Needed: a lid for the cable room at the back of a robot's elbow. The datum is the axis of the forearm, which passes through it; x is across, y is up.

- The housing's rear face is an octagon from x = −99 to 99 and y = −93 to 114, round a 172 mm opening. A 1 mm gasket lies between.
- A 50 mm plastic tube passes through on the axis and turns ±200°. A rubber V-ring on it, about 59 mm across, runs against the lid's outer face.
- Four motor leads enter through an M25 cable gland at x = 32, y = −56. Its nut is 30 mm across flats.
- It comes off for service.
- IP54, oil mist, light weight wanted.
- 3,000 a year.

A flat plate does the whole job, so it is cut by laser from 3 mm aluminium 5052, tumbled and powder coated. It weighs about 0.25 kg, a third of the same plate in steel, and it does not rust where the coating wears under the V-ring.

The outline follows the housing's octagon, 1 mm inside its widest points. The tube's hole is 51 mm, 0.5 mm clear all round, so the V-ring has a flat track from there to its lip. The gland's hole is 25.4 mm. Its nut reaches 82 mm from the axis and so stays inside the 86 mm radius of the opening.

Eight M5 screws press the gasket. They must stand outside the opening but inside the octagon, so they sit where the face is wide enough, 92 to 104 mm from the axis, in four mirrored pairs. The nearest holes leave more than 3 mm of gasket beside the opening.

CAD program (CadQuery, mm):

```python
"""Rear cover."""

import cadquery as cq

CLEARANCE = {3: 3.4, 4: 4.5, 5: 5.5, 6: 6.6, 8: 9, 10: 11, 12: 13.5}

REAR_COVER_T = 3
REAR_COVER = [(98, -44), (98, 54), (42, 113), (-42, 113), (-98, 54), (-98, -44), (-42, -92), (42, -92)]
REAR_COVER_BOLTS = [(s * y, z) for s in (-1, 1) for y, z in ((36, -85), (91, -36), (69, 66), (30, 100))]
GLAND_AT = (32, -56)
GLAND_THREAD = 25
V_RING = (50, 5, 7)
GUIDE_D = V_RING[0]

cover = (
    cq.Workplane("XY")
    .polyline(REAR_COVER)
    .close()
    .extrude(REAR_COVER_T)
    .edges("|Z")
    .fillet(3)
    .faces(">Z")
    .workplane(origin=(0, 0, 0))
    .hole(GUIDE_D + 1)
    .pushPoints([GLAND_AT])
    .hole(GLAND_THREAD + 0.4)
    .pushPoints(REAR_COVER_BOLTS)
    .hole(CLEARANCE[5])
)

result = cover
```
